Background: a toy robot's upright gearbox needs a base that links it to two wooden feet. Positions are from the point under the axle on the robot's mid-plane.

1. Above is the gearbox's flat underside, about 18 mm across and 12.5 mm fore and aft. A lug of 5 x 2.8 mm, the 5 mm running fore and aft, projects 5 mm down from it, 0.7 mm to the right of the mid-plane.
2. Below, two adhesive pads, 26 mm across and 10 mm wide, hold the feet. Their centres are 12 mm ahead and 9.5 mm behind.
3. The underside must sit 4.5 to 5.5 mm above the pads.
4. Legs turn on both sides, their inner faces 26.25 mm from the mid-plane.
5. It carries 67 g, and a 4 N backward push 27 mm above its top with the feet held.
6. A child fits it, without screws, and must get it central by feel.

Volume: 100,000 a year.

A plain round of EVA foam, 41 mm across and 5 mm thick, works at any angle. It backs nearly all of both pads and stays 5.75 mm clear of the legs. At 5 mm thick it lies within the height asked, and the lug ends flush with its lower face.

The lug needs a hole, and the hole also does the centring. It's 5 mm wide, while the lug measures 5.7 mm across its corners, so the foam grips them while the glue sets. The hole sits 0.7 mm off centre, which can put the disc itself on the robot's mid-plane; turned the wrong way, it sits up to 1.4 mm to one side, still clear of the legs.

Hot-melt glue over the whole underside takes the push: 4 N x 27 mm / 469 mm³ = 0.23 MPa, against an estimated 1 MPa for the bond, still to be tested. Melted glue burns skin, and it can ooze out of the hole beside the lug. So the kit's instructions must have an adult apply it, and the child press the disc on with fingers clear of the hole until the glue has set.

A steel-rule die cuts the outline and a tube punch the hole.

The model, in CadQuery:

```python
"""Disc."""

import cadquery as cq

DISC_D, FOAM_T = 41, 5
DISC_HOLE = 5  # grips the corners of the case's lug, which centres the disc while its glue sets
BASE_DEPTH = 8.7
COVER_DEPTH = 10.1
PARTING_X = (COVER_DEPTH - BASE_DEPTH) / 2

disc = (
    cq.Workplane("XY")
    .circle(DISC_D / 2)
    .moveTo(PARTING_X, 0)
    .circle(DISC_HOLE / 2)
    .extrude(FOAM_T)
)

result = disc
```
